Please design the hinged fin panel that steadies a pool cleaner's course; there's one at each end of the cover. A float lifts it under water, and dry it folds 28° down onto the cover.

Datum: middle of the hinge axis, y toward the cleaner's end, z up. The cover has two hinge lugs, 4 mm thick, at x ±47, with 3.3 mm holes. Headed pins, 3 × 18 mm, are driven in from outside. The foam float, 80 × 16 × 12 mm, is glued underneath at y 25. The panel lies in a recess that reaches from y −17 to 87 and narrows from 116 to 98 mm. Below it are 4 mm wide wells at x ±42, each with a step at y 3, 11 to 15 mm down, that can end the lift. Slots 4 mm wide at x ±21 run from y 18 to 72.

It lives in sun and chlorine. We need 60,000 a year.

The float decides how heavy this may be. Its 15.4 cm³ lifts with 0.15 N at 25 mm, or 3.8 N mm. ASA is only some 7% denser than water, so about 47 cm³ of it pulls back with roughly 1.4 N mm. It also stands the sun, and it moulds in one piece with the fins.

The plate is 2.7 mm thick and tapers from 108 to 95 mm to follow the recess. Three fins stand on it at x 0 and ±42, up to 56 mm above the hinge. They run along the direction of travel, so they resist turning and add little drag. They thin toward their tops for the mould, and have 0.8 mm radii along their roots.

Under the outer fins a keel dips into each well. Its tail meets the step when the panel is up, which ends the lift. Two slim legs reach into the slots. The pins are pressed into the panel and turn in the cover's lugs.

CAD program (FreeCAD, mm):

```python
"""Wing."""

import math
import FreeCAD as App
import Part
from FreeCAD import Vector

ROOT_R = 0.8
SIDES = (-1, 1)
WING_HALF = 54
WING_PIN_X = 52.8
WING_TAIL = (3, -14.5)
WING_LUG_X = 47
WING_LEG_X = 21
FIN_PITCH = 42
HINGE_PIN_D = 3
HINGE_PIN_L = 18


def slope(degrees):
    return math.tan(math.radians(degrees))


def peg(d, x0, x1, side):
    """A round boss or core pin on the hinge axis, d across, from x0 to x1 on this side."""
    return Part.makeCylinder(d / 2, x1 - x0, Vector(side * x0, 0, 0), Vector(side, 0, 0))


def ring(points, r):
    """A closed outline through points, with round corners."""
    arcs = []
    for i, p in enumerate(points):
        u = (points[i - 1] - p).normalize()
        v = (points[(i + 1) % len(points)] - p).normalize()
        half = u.getAngle(v) / 2
        reach = r / math.tan(half)
        middle = p + (u + v).normalize() * (r / math.sin(half) - r)
        arcs.append((p + u * reach, middle, p + v * reach))
    edges = []
    for arc, after in zip(arcs, arcs[1:] + arcs[:1]):
        edges.append(Part.Arc(*arc).toShape())
        edges.append(Part.LineSegment(arc[2], after[0]).toShape())
    return Part.Wire(edges)


def pad(x0, x1, y0, y1, z0, z1):
    """A pocket that has these sizes."""
    x0, x1 = sorted((x0, x1))
    return Part.makeBox(x1 - x0, y1 - y0, z1 - z0, Vector(x0, y0, z0))


def outline(runs, place):
    """A closed outline from runs: a single point is a corner, a list of points a smooth curve. place puts each in space."""
    runs = [[place(*p) for p in (run if isinstance(run, list) else [run])] for run in runs]
    edges = []
    for run, after in zip(runs, runs[1:] + runs[:1]):
        if len(run) > 1:
            curve = Part.BSplineCurve()
            curve.interpolate(run)
            edges.append(curve.toShape())
        if (run[-1] - after[0]).Length > 1e-6:
            edges.append(Part.LineSegment(run[-1], after[0]).toShape())
    return Part.Wire(edges)


def fin(runs, x, thickness):
    """A plate with this (y, z) outline about x; thickness(y, z) gives it its draft."""
    return Part.makeLoft([outline(runs, lambda y, z: Vector(x + s * thickness(y, z) / 2, y, z)) for s in SIDES], True, True)


def pin_seat(face, end, side):
    """The hole that a knurled hinge pin is driven into, from the face that its head lies on."""
    return peg(HINGE_PIN_D - 0.08, face - HINGE_PIN_L - 1, end, side)


def make_wing():
    """Hinged spoiler with three fins. Its origin is on the hinge; it reaches toward +y and is drawn raised."""
    rise, (ahead, down) = slope(6), WING_TAIL
    top = lambda y: 1.6 + y * rise

    plate = [
        ring([
            Vector(e - WING_HALF, -5 + e, top(-5) - t),
            Vector(WING_HALF - e, -5 + e, top(-5) - t),
            Vector(47.5 - e, 87 - e, top(87) - t),
            Vector(-47.5 + e, 87 - e, top(87) - t),
        ], 4)
        for t, e in ((2.7, 0), (0, 0.1))
    ]
    wing = Part.makeLoft(plate, True, True)
    for x in (-FIN_PITCH, 0, FIN_PITCH):
        runs = [(11.5, top(11.5) - 1), [(13, 54), (22, 56), (33, 56.3), (46, 53), (57, 44.5), (69, 30), (84.5, top(84.5) - 0.5)]]
        wing = wing.fuse(fin(runs, x, lambda _, z: 3 - z * 0.021))
    wing = wing.removeSplitter()

    roots = []
    for edge in wing.Edges:
        middle = edge.CenterOfMass
        if (edge.Length > FIN_PITCH and abs(middle.x) < FIN_PITCH + 3
                and 20 < middle.y < 75 and abs(middle.z - top(middle.y)) < 0.01):
            roots.append(edge)
    wing = wing.makeFillet(ROOT_R, roots)  # along the fins

    for s in SIDES:
        leg = fin([(35.5, top(35.5) - 2), (48, top(48) - 2), (49, -9), (66, -25), (65, -26.5), (45, -22), (36.5, -12)], s * WING_LEG_X, lambda y, z: 2.9 + z * 0.021 - (y - 35) * 0.021)
        keel = fin([(-4.6, -1), (-2, down), (ahead - 0.1, down), (ahead, -9.2), (9, -6.8), (24, top(24) - 2), (24, top(24) - 1)], s * FIN_PITCH, lambda _, z: 3 + z * 0.021)
        knuckle = peg(6.6, WING_PIN_X - HINGE_PIN_L - 3, WING_HALF, s)
        for shape in (leg, keel, knuckle):
            wing = wing.fuse(shape).removeSplitter()
        wing = wing.cut(pad(s * (WING_LUG_X - 2.5), s * (WING_LUG_X + 2.5), -7, 5.5, -5, 5))
        wing = wing.cut(pad(s * WING_PIN_X, s * (WING_HALF + 1), -7, 3.6, -5, 5))
        wing = wing.cut(pin_seat(WING_PIN_X, WING_HALF, s)).removeSplitter()
    return wing


result = make_wing()
Part.show(result)
```
